This piece joins a drone's landing leg to its folding pivot. Take the pivot axis as datum, with x outboard and z up.

- Two cheeks stand 26 mm apart. A 6 mm pin crosses them, in flanged bushes 8 mm outside and 10 mm long, with 1 mm flanges.
- A 6 mm detent pin crosses the cheeks at x -9.2, z -11.8. It must lock the leg down, and again after 60 degrees of outward swing.
- With the leg down, the piece stops against a flat face at z 8, which spans x -33 to -24.
- The leg is a strip 24 × 5 mm, splayed 25 degrees outward. Its outboard face lies 3 mm inboard of the leg line through the pivot. It starts 14 mm down that line, and has two M4 clearance holes 19 mm down, 12 mm apart.

A hard landing puts 180 N upward on the foot, 128 mm outboard. Wet, outdoors; 800 a year.

The landing moment is 180 N × 0.128 m = 23 N·m, and the detent pin resists it only 15 mm from the pivot. That makes 1.5 kN, or 11 MPa where the pin bears across the full width. 6061-T6 is ample.

I mill one outline through a thickness of 23.7 mm: the 26 mm gap, less two bush flanges and 0.3 mm of play. Pivot and detent holes are bored in the same direction. The second detent hole is the first turned back by 60 degrees about the pivot.

A tail reaches to x -27 and, past its rounded corner, meets the stop face over 2.5 mm.

The strip lies against a flat that runs to 29 mm down the leg. Landing presses the strip on the flat's end and pulls at the screws, 10 mm higher. That is about 2.1 kN, or 1.1 kN for each M4. The metal behind them is about 10 mm thick for their threads.

The part in OpenSCAD (millimetres):

```openscad
// Leg knuckle. Its tail meets the flat stop face when the leg is down. The detent pin has a hole for that place and one for the folded leg.

$fn = 96;

ARM_Z = 264;
FORK_PLAY = 0.3;
BUSH_OD = 8;
BUSH_FLANGE_T = 1;
LEG_GAP = 26;
CLAMP_H = 32;
LEG_PIVOT_Z = 240;
LEG_SPLAY = 25;
LEG_FOLD = 60;
LEG_T = 5;
// the strip's lap, from the pivot
LEG_SEAT = 3;
LEG_TOP = 14;
LEG_LAP_END = 29;
LEG_SCREW_AT = 19;
LEG_SCREW_Y = 6;
LAP_CORNER = 1.5;
KNUCKLE_R = 7;
KNUCKLE_TAIL = 27;
KNUCKLE_BACK = 20;
KNUCKLE_W = LEG_GAP - 2 * BUSH_FLANGE_T - FORK_PLAY;
// detent pin, from the pivot
LEG_LOCK_R = 15;
LEG_LOCK_ANGLE = 232;
LEG_LOCK_HOLE = 6.1;
KNUCKLE_TOP = ARM_Z - CLAMP_H / 2 - LEG_PIVOT_Z;
SIDES = [-1, 1];
eps = 0.1;

function turned(x, y, degrees) =
    [x * cos(degrees) - y * sin(degrees), x * sin(degrees) + y * cos(degrees)];

function unit(v) = v / norm(v);

// Arc of radius r that rounds corner p between its neighbours a and b.
function corner_arc(a, p, b, r) =
    let (
        u = unit(a - p),
        v = unit(b - p),
        half = acos(u * v) / 2,
        centre = p + unit(u + v) * r / sin(half),
        start = p + u * r / tan(half) - centre,
        from = atan2(start[1], start[0]),
        sweep = sign(v[0] * u[1] - v[1] * u[0]) * (180 - 2 * half),
        steps = max(2, ceil($fn * abs(sweep) / 360))
    )
    [for (i = [0 : steps]) centre + r * [cos(from + sweep * i / steps), sin(from + sweep * i / steps)]];

// Polygon from [point, radius] pairs.
module rounded_polygon(corners) {
    n = len(corners);
    polygon([
        for (i = [0 : n - 1])
            each corner_arc(corners[(i + n - 1) % n][0], corners[i][0], corners[(i + 1) % n][0], corners[i][1])
    ]);
}

// the knuckle's holes: leg down, leg folded
LEG_LOCKS = [for (fold = [0, LEG_FOLD]) turned(LEG_LOCK_R, 0, LEG_LOCK_ANGLE - fold)];

// [x, z] of a point that lies so far down the leg and so far outboard of the pivot.
function on_leg(down, out) = turned(out, -down, LEG_SPLAY);

module knuckle_outline() {
    shoulder = LEG_TOP - LAP_CORNER;
    rounded_polygon([
        [[-KNUCKLE_TAIL, KNUCKLE_TOP], 0.5],
        [[-KNUCKLE_TAIL, 0], 7],
        [on_leg(shoulder, -KNUCKLE_BACK), 6],
        [on_leg(shoulder, -LEG_SEAT), LAP_CORNER],
        [on_leg(LEG_LAP_END, -LEG_SEAT), 0.5],
        [on_leg(LEG_LAP_END, 2), 3],
        [on_leg(LEG_SCREW_AT + 2, KNUCKLE_R), 8],
        [on_leg(-4.5, KNUCKLE_R), 7],
        [[-KNUCKLE_R, KNUCKLE_TOP], 20]
    ]);
}

module leg_screws() {
    rotate([0, -LEG_SPLAY, 0])
        for (s = SIDES)
            translate([-LEG_SEAT - LEG_T, s * LEG_SCREW_Y, -LEG_SCREW_AT])
                rotate([0, 90, 0])
                    cylinder(r = 2, h = LEG_SEAT + LEG_T + KNUCKLE_R + eps);  // M4
}

module knuckle() {
    difference() {
        rotate([90, 0, 0])
            linear_extrude(KNUCKLE_W, center = true)
                difference() {
                    knuckle_outline();
                    circle(d = BUSH_OD);
                    for (p = LEG_LOCKS)
                        translate(p)
                            circle(d = LEG_LOCK_HOLE);
                }
        leg_screws();
    }
}

knuckle();
```
